Students pull a sealed battery cap out of its tube by this grip, with wet fingers, before each charge.

- Datum: the cap's flat face. Two M4 threads, 11 mm deep, stand 72 mm apart on a line.
- Electrical plugs on the same face come within 14 mm of that line on one side.
- The vehicle's side plate stands 33 mm from the face; the cap slides up past it with the grip and its screw heads (2.2 mm) in place.
- Pull: 150 N at the middle.
- Room for three fingertips.
- Chlorinated water.
- One a year.

A plain bridge, routed from 10 mm acetal sheet, is enough, and it stays smooth and rust-free in the hand. With half its thickness, 5 mm, on each side of the screw line it clears the plugs by 9 mm.

It is 25 mm high. With screw heads that makes 27.2 mm, which leaves 5.8 mm to the side plate. The opening under the bar is 60 mm wide and 18 mm high, for three fingertips.

The bar is 7 mm deep. As a simply supported beam it sees 150 x 60/4 = 2,250 N mm, or 28 MPa, under half of acetal's yield; the stiff legs lower that. Each leg is 12 mm wide and drilled along its height, so an M4 x 35 screw passes right through it and 10 mm into the cap. The pull then goes straight into the screws.

The model, in FreeCAD:

```python
"""Battery handle. Stands on y = 0, the cap's face."""

import FreeCAD as App
import Part
from FreeCAD import Vector

CLEAR = {3: 3.4, 4: 4.5, 5: 5.5, 6: 6.6, 10: 10.2}
ACETAL = 10
HANDLE_SCREW = 36
HANDLE_H = 25
HANDLE_BAR = 7
Y = Vector(0, 1, 0)
SIDES = (-1, 1)


def plate(corners, thickness):
    """A plate through corners (x, y, radius), centred on z = 0."""
    points = [Vector(x, y, -thickness / 2) for x, y, radius in corners]
    face = Part.Face(Part.makePolygon(points + points[:1]))
    body = face.extrude(Vector(0, 0, thickness))
    for x, y, radius in corners:
        if radius:
            middle = Vector(x, y, 0)
            edges = [e for e in body.Edges if e.CenterOfMass.distanceToPoint(middle) < 0.001]
            body = body.makeFillet(radius, edges)
    return body


def drilled(body, points, along, d, depth):
    return body.cut([Part.makeCylinder(d / 2, depth, p, along) for p in points])


out, inner, under = HANDLE_SCREW + 6, HANDLE_SCREW - 6, HANDLE_H - HANDLE_BAR
plan = [(-out, 0, 0), (-inner, 0, 0), (-inner, under, 6), (inner, under, 6), (inner, 0, 0), (out, 0, 0), (out, HANDLE_H, 2), (-out, HANDLE_H, 2)]
screws = [Vector(a * HANDLE_SCREW, HANDLE_H, 0) for a in SIDES]
handle = plate(plan, ACETAL)
handle = drilled(handle, screws, -Y, CLEAR[4], HANDLE_H)

result = handle
Part.show(result)
```
